- Stiff back of a soft thigh cuff on a leg support; it keeps the cuff open, so that a leg can be laid in.
- Datum: the axis of the stem that holds it, at the stem's end face.
- Stem: 18 mm across, with an M8 thread. The screw's head is 14 mm wide and lies inside the cuff, in a 15 mm hole in the padding.
- Cuff: padded cloth 104 mm wide, 68 mm outside radius, glued to the band. It rises from the stem and arches over the thigh; its lower half must stay soft.
- Guides the knee sideways; no leg weight.
- Must not spring open or take a set when someone pulls on the cuff.
- 400 a year, wiped daily.

The cuff needs a firm back on one side and over the top, and nothing below. A quarter arch does that: a strip that starts straight at the stem, bends through 90° and ends over the thigh.

I laser-cut the strip from 4 mm S355 and roll it to a 68 mm inside radius, the cuff's own outside, so the glue joint is even. At 22 mm wide it is covered by the 104 mm of padding on both sides. S355 gives a higher yield than mild steel against a pull that would bend it open.

The lower end stays straight for 26 mm. The 9 mm hole for the M8 screw lies there, so the stem's face and the screw's head both clamp on flat metal. A 12 mm straight ends the arch at the top. The piece is tumbled, because its edges lie close to the leg. Then it is chrome-plated, because bare S355 would rust under the daily wiping.

The part in build123d (millimetres):

```python
"""Cuff band. From the stem: x inward, y up."""

from math import atan2, cos, sin, tan
from build123d import *

CLEAR = {3: 3.4, 4: 4.5, 5: 5.5, 6: 6.6, 8: 9, 10: 11, 12: 13}
CUFF_R = 68
CUFF_BAND_T = 4


def outline(corners, insets=None, wall=0):
    """A face with rounded corners. insets move the side after each corner in; wall is the part of them that all sides share."""
    count = len(corners)
    insets = insets or [0] * count
    points = [Vector(*c[:2]) for c in corners]
    hand = 1 if sum(points[k - 1].cross(points[k]).Z for k in range(count)) > 0 else -1
    ways = [(points[(k + 1) % count] - points[k]).normalized() for k in range(count)]
    bends = []
    for k, corner in enumerate(corners):
        a, b = ways[k - 1], ways[k]
        turn = atan2(a.cross(b).Z, a.dot(b))
        tip = points[k] + (b * insets[k - 1] - a * insets[k]) * (hand / sin(turn))
        r = corner[2] - min(insets[k - 1], insets[k], key=lambda inset: abs(inset - wall)) * (1 if turn * hand > 0 else -1) if any(corner[2:]) else 0
        reach = r * tan(abs(turn) / 2)
        bends.append((tip - a * reach, tip + (b - a).normalized() * (r / cos(turn / 2) - r), tip + b * reach))
    edges = []
    for before, bend in zip(bends[-1:] + bends, bends):
        if (bend[0] - before[2]).length > 1e-6:
            edges.append(Edge.make_line(before[2], bend[0]))
        if (bend[2] - bend[0]).length > 1e-6:
            edges.append(Edge.make_three_point_arc(*bend))
    face = Face(Wire(edges))
    return face if face.normal_at().Z > 0 else -face


def folded(line, thickness, radius):
    """The section of a bent sheet. line is its outside, and turns left at each bend; a corner may bring its own inside radius."""
    points = [Vector(*p[:2]) for p in line]
    normals = [Vector(0, 0, 1).cross(b - a).normalized() for a, b in zip(points, points[1:])]
    inner = [p + (a + b) * (thickness / (1 + a.dot(b))) for p, a, b in zip(points, normals[:1] + normals, normals + normals[-1:])]
    radii = [0, *(p[2] if p[2:] else radius for p in line[1:-1]), 0]
    return outline([(p.X, p.Y, r and r + thickness) for p, r in zip(points, radii)] + [(p.X, p.Y, r) for p, r in zip(inner, radii)][::-1])


def bores(places, d, depth):
    """Round holes that go down the z of each place."""
    with Locations(*places):
        Cylinder(d / 2, depth, align=HANGING, mode=Mode.SUBTRACT)


HANGING = (Align.CENTER, Align.CENTER, Align.MAX)
ALONG_X = Rot(0, 90, 0)

r = CUFF_R + CUFF_BAND_T
with BuildPart() as band:
    extrude(folded([(r + 12, r + 12), (0, r + 12), (0, -14)], CUFF_BAND_T, CUFF_R), 11, both=True)
    bores([Pos(CUFF_BAND_T, 0, 0) * ALONG_X], CLEAR[8], CUFF_BAND_T)

result = band.part
```
